Needed: the underside of an indoor drone's body, 20,000 a year. It closes the electronics bay and carries a lamp. Datum: the rim where it meets the frame, z up, nose +y, sizes in mm.

- Frame skirt above: 48 wide, y −38.1 to 55.5, 1.2 thick. The cover must locate on it.
- Six 1.7 × 12 screws pass up through the cover, heads 3.2 across, underside of head at z −1.2: (±20.6, −28), (±21, 9), (±20, 47).
- Lamp: sits flat against z −6, centred at (0, −3). Two 1.7 screws at (±14, −3) pull it up; 3 N in a hard landing. Its cable collar, 11.5 × 7, enters at (0, 13.4).
- A 24 × 6 film antenna for 2.4 GHz is stuck inside at (0, 47).
- A pressure sensor above (0, −29.5) needs outside air, and the circuits need cooling air.
- Rotor blades sweep under the edges, up to z −10.3.

The antenna lies inside, so the cover must let radio through. PC-ABS does, and stands up to landings. It is injection moulded, 6 mm deep, with a 1.05 mm wall; that leaves 4 mm above the blades.

The six screw heads sit in wells, 3.6 mm wide, whose floors are 1.2 mm thick. The wells open sideways into the flanks, so the cavity forms them without thin steel pins or slides.

Seven short ribs rise 1.3 mm inside the skirt with about 0.15 mm of play and centre the cover before any screw is in.

For the lamp, two bosses stand 3.8 mm up from the floor, which gives its screws more thread than the wall alone could. The cable opening is 11.7 × 7.2 mm, 0.1 mm a side round the lamp's collar, so the lamp fits only one way round.

Seven slots under the nose and four beside the pressure sensor let air in. Each is 1.6 mm wide.

The model, in build123d:

```python
"""Belly cover. z = 0 at its rim."""

from math import sqrt
from build123d import *

BODY_HALF, FLANK_R, FLANK_Y = 24, 660, 4.5
NOSE_Y, NOSE_R, NOSE_CORNER = 55.5, 100, 1.2
TAIL_Y, TAIL_CHAMFER = -38.1, 1.8
FRAME_WALL = 1.2
SHELL_SCREWS = ((20.6, -28), (21, 9))  # right side; mirrored on the left
NOSE_SCREWS = ((20, 47),)
BOSS_D, PILOT_D, CLEAR_D, LEAD_IN = 3.6, 1.4, 1.9, 0.3  # for 1.7 thread-forming screws
CROWN_CENTRE = 53
BELLY_ROWS = ((0, 0), (-2.4, 0.5), (-4.6, 1.7), (-6, 3.8))  # height, inset from the body's plan
BELLY_H, BELLY_WALL, WELL_FLOOR = 6, 1.05, 1.2
DOME_Y = -3
LAMP_SCREW_X = 14
LAMP_BOSS_H = 3.8
LAMP_PORT, LAMP_PORT_Y = (9.5, 5), 16.4  # from the lamp's middle
BAROMETER_AT = (0, -29.5)


def both(points):
    """Points of the right side, with their mirror images."""
    return [(side * x, y) for x, y in points for side in (-1, 1)]


def half_width(y):
    return BODY_HALF - FLANK_R + sqrt(FLANK_R**2 - (y - FLANK_Y) ** 2)


def body_plan(inset=0.0, z=0.0):
    """Outline of the body from above: bowed flanks, a bowed nose, chamfered tail corners."""
    rear, front = TAIL_Y + inset, NOSE_Y - inset
    knee = rear + TAIL_CHAMFER
    corner_x = half_width(CROWN_CENTRE) - inset
    corner_y = front - NOSE_R + sqrt(NOSE_R**2 - corner_x**2)
    with BuildSketch(Plane.XY.offset(z)) as plan:
        with BuildLine():
            for s in (-1, 1):
                Polyline((0, rear), (s * (half_width(knee) - inset - TAIL_CHAMFER), rear), (s * (half_width(knee) - inset), knee))
                ThreePointArc((s * (half_width(knee) - inset), knee), (s * (BODY_HALF - inset), FLANK_Y), (s * corner_x, corner_y))
            ThreePointArc((-corner_x, corner_y), (0, front), (corner_x, corner_y))
        make_face()
        fillet(plan.vertices().group_by(Axis.Y)[-1], NOSE_CORNER)
    return plan.sketch


def pads(points, width, length, z=0.0, corner=0.0):
    """Equal rectangles, each about one of the points."""
    with BuildSketch(Plane.XY.offset(z)) as faces:
        with Locations(*points):
            RectangleRounded(width, length, corner) if corner else Rectangle(width, length)
    return faces.sketch


def discs(points, d, z=0.0):
    with BuildSketch(Plane.XY.offset(z)) as faces:
        with Locations(*points):
            Circle(d / 2)
    return faces.sketch


def wall_bosses(points, d, z=0.0):
    """Round bosses that run out sideways into the nearest flank."""
    with BuildSketch(Plane.XY.offset(z)) as faces:
        for x, y in both(points):
            with Locations((x + (4 if x > 0 else -4), y)):
                SlotCenterToCenter(8, d)
    return faces.sketch


def belly_body(wall=0.0):
    """The belly, or the room inside a wall."""
    rows = [(z + wall * (z / BELLY_H) ** 2, inset + wall * (1 - (z / BELLY_H) ** 4 / 3)) for z, inset in BELLY_ROWS]
    return Solid.make_loft([body_plan(inset, z).wire() for z, inset in rows])


floor = BELLY_WALL - BELLY_H
screws, lamp = SHELL_SCREWS + NOSE_SCREWS, both([(LAMP_SCREW_X, DOME_Y)])
with BuildPart() as cover:
    add(belly_body())
    add(belly_body(BELLY_WALL), mode=Mode.SUBTRACT)
    # screw wells, open to the flanks
    add(extrude(wall_bosses(screws, BOSS_D + 2.2), -BELLY_H, taper=-2, mode=Mode.PRIVATE) & belly_body(BELLY_WALL / 2))
    extrude(wall_bosses(screws, BOSS_D, -WELL_FLOOR), -BELLY_H, taper=-2, mode=Mode.SUBTRACT)
    extrude(discs(both(screws), CLEAR_D), -2, mode=Mode.SUBTRACT)
    # ribs that rise inside the frame's skirt and locate the cover
    ribs = [((s * (half_width(y) - FRAME_WALL - 0.85), y), 1.4, 1.2) for s in (-1, 1) for y in (-8, 38)]
    ribs += [((s * 6, TAIL_Y + FRAME_WALL + 0.85), 1.2, 1.4) for s in (-1, 1)] + [((0, NOSE_Y - FRAME_WALL - 0.9), 1.2, 1.4)]
    for at, width, length in ribs:
        add(extrude(pads([at], width, length), -BELLY_H, taper=-0.6, mode=Mode.PRIVATE) & belly_body(BELLY_WALL / 2))
        extrude(pads([at], width, length), 1.3, taper=4)
    # lamp bosses, the lamp harness's port and the vents
    extrude(discs(lamp, BOSS_D + 0.2, floor), LAMP_BOSS_H, taper=1)
    extrude(discs(lamp, PILOT_D + 2 * LEAD_IN, -BELLY_H), 2 * LEAD_IN, taper=45, mode=Mode.SUBTRACT)
    with BuildSketch(Plane.XY.offset(-BELLY_H)):
        add(discs(lamp, PILOT_D))
        add(pads([(0, DOME_Y + LAMP_PORT_Y)], LAMP_PORT[0] + 2.2, LAMP_PORT[1] + 2.2, corner=2))
        with Locations((0, 34.5)):
            with GridLocations(3.6, 0, 7, 1):
                SlotOverall(14, 1.6, rotation=90)
        with Locations(*both([(8.2, BAROMETER_AT[1])])):
            with GridLocations(3.6, 0, 2, 1):
                SlotOverall(6, 1.6, rotation=90)
    extrude(amount=BELLY_WALL + LAMP_BOSS_H, mode=Mode.SUBTRACT)

result = cover.part
```
